Under a drone's nose we want a light fairing that also carries the pilot's camera. Take x forward from the rotor centre and y left; depth counts down from the underside of the nose deck.

The deck is 190 mm wide as far as about x = 325 and narrows toward its front edge at x = 426. Four M3 screws come down through it at (305, ±90.5) and (421.5, ±26). Behind, the fairing meets the flat front of the frame at x = 265, which is 42 mm deep.

The camera weighs 55 g and hangs from a flat spot by two M3 screws at (362, ±12). Stay within 65 mm of depth. It lives in sun, spray and the wind of flight, and is taken off for repairs. One per drone, 300 a year.

For 300 light shells a year I vacuum form ASA, which keeps its strength and colour in sunlight. The tool is a single block, and a router trims the edge.

The shell is 1.5 mm thick and 52 mm deep, so its floor lies 10 mm below the frame's front. The floor is flat, which gives the camera its seat, with two 3.4 mm holes.

Forming asks for draft and soft corners. The sides slope 5°, the corners in plan are rounded by 28 mm and the floor's edge by 16 mm, so the sheet is not drawn thin and the shell comes off the tool.

An 11 mm flange lies against the deck and takes the four screws; it also stiffens the rim. The back is simply cut off at x = 265.5, leaving 0.5 mm to the frame. The shell is formed whole and trimmed there, so the open end needs no tooling of its own.

The part in build123d (millimetres):

```python
"""Chin, drawn upside down: z = 0 is the flange's face against the deck, and z counts the depth, so the hood's roof is the fairing's floor."""

import functools
from build123d import *

UP = (Align.CENTER, Align.CENTER, Align.MIN)
BOTH = (1, -1)


def paired(points):
    """Each point and its mirror image across the centre line."""
    return [(x, side * y) for x, y in points for side in (BOTH if y else (1,))]


def mirrored(half):
    """A closed outline from its left half."""
    return [*half, *((x, -y) for x, y in reversed(half))]


CLEAR = {3: 3.4, 4: 4.5, 5: 5.5, 6: 6.6}  # clearance holes by thread
BOW_X = 265
COVER_WALL, COVER_DRAFT, COVER_LIP = 1.5, 5, 11
NOSE_PLAN = [(192, 84), (325, 84), (415, 56)]
CANOPY = (NOSE_PLAN, 28, ((192, 96), (415, 30)), 16)
CANOPY_SPINE = ([(212, 42), (320, 42), (392, 28)], 20, ((192, 104), (415, 38)), 5)
CHIN = (NOSE_PLAN, 28, ((192, 52), (415, 52)), 16)
REAR_COVER = ([(-192, 60), (-92, 60)], 20, ((-192, 62), (-92, 62)), 10)
COVERS = {"canopy": CANOPY, "spine": CANOPY_SPINE, "chin": CHIN, "rear": REAR_COVER}
CANOPY_SCREWS, NOSE_SCREWS, REAR_SCREWS = paired([(228, 90.5)]), paired([(305, 90.5), (421.5, 26)]), paired([(-164, 66.5), (-116, 66.5)])
CAMERA_X = 362
CAMERA_SCREW_Y = 12
LAMP_Z = 16


def outline(points, radius, grow=0, plane=Plane.XY):
    """A polygon with rounded corners, grown or shrunk all round."""
    area = sum(a[0] * b[1] - a[1] * b[0] for a, b in zip(points, [*points[1:], points[0]]))
    with BuildSketch(plane) as sketch:
        Polygon(*(points if area > 0 else points[::-1]), align=None)
        fillet(sketch.vertices(), radius)
        if grow:
            offset(amount=grow)
    return sketch.sketch


def rod(at, along, d, length, mode=Mode.ADD):
    with Locations(Plane(origin=at, z_dir=along)):
        Cylinder(d / 2, length, align=UP, mode=mode)


def bore(at, along, d, depth):
    rod(at, along, d, depth, Mode.SUBTRACT)


@functools.cache
def hood(name, inset):
    """A drafted hood that stands on z = 0, with a sloping roof and round edges."""
    half, corner, (rear, front), edge = COVERS[name]
    high = max(rear[1], front[1]) + 5
    with BuildPart() as body:
        extrude(outline(mirrored(half), corner, -inset), high, taper=COVER_DRAFT)
        split(bisect_by=Plane(origin=(rear[0], 0, rear[1]), z_dir=(rear[1] - front[1], 0, front[0] - rear[0])).offset(-inset), keep=Keep.BOTTOM)
        fillet(body.faces().filter_by(lambda f: f.normal_at().Z > 0.7).edges(), edge - inset)
    return body.part


def cover_plan(cover, grow):
    return outline(mirrored(cover[0]), cover[1], grow)


@functools.cache
def cover_skin(name, inset, lip, below):
    """A hood on its flange, whose top is z = 0 when the inset is one wall."""
    cover = COVERS[name]
    with BuildPart() as skin:
        add(hood(name, inset))
        extrude(Pos(0, 0, -below) * cover_plan(cover, lip), below + COVER_WALL - inset)
        rim = skin.faces().filter_by(Axis.Z).sort_by(lambda f: abs(f.center().Z - COVER_WALL + inset))[0]
        fillet(rim.inner_wires()[0].edges(), 1.5 + inset)
        if name == "canopy":
            add(hood("spine", inset))
            fillet(skin.edges(Select.NEW), 1.5 + inset)
    return skin.part


def cover_holes(name):
    return {"canopy": CANOPY_SCREWS + NOSE_SCREWS, "chin": NOSE_SCREWS + paired([(CAMERA_X, CAMERA_SCREW_Y)]), "rear": REAR_SCREWS}[name]


name = "chin"

with BuildPart() as cover:
    add(cover_skin(name, 0, COVER_LIP, 0))
    add(cover_skin(name, COVER_WALL, COVER_LIP + 5, 5), mode=Mode.SUBTRACT)
    with Locations(*cover_holes(name)):
        Hole(CLEAR[3] / 2)
    if name == "chin":
        split(bisect_by=Plane.YZ.offset(BOW_X + 0.5))
    if name == "rear":
        bore((REAR_COVER[0][0][0] - 1, 0, LAMP_Z), (1, 0, 0), 6, 10)

result = cover.part
```
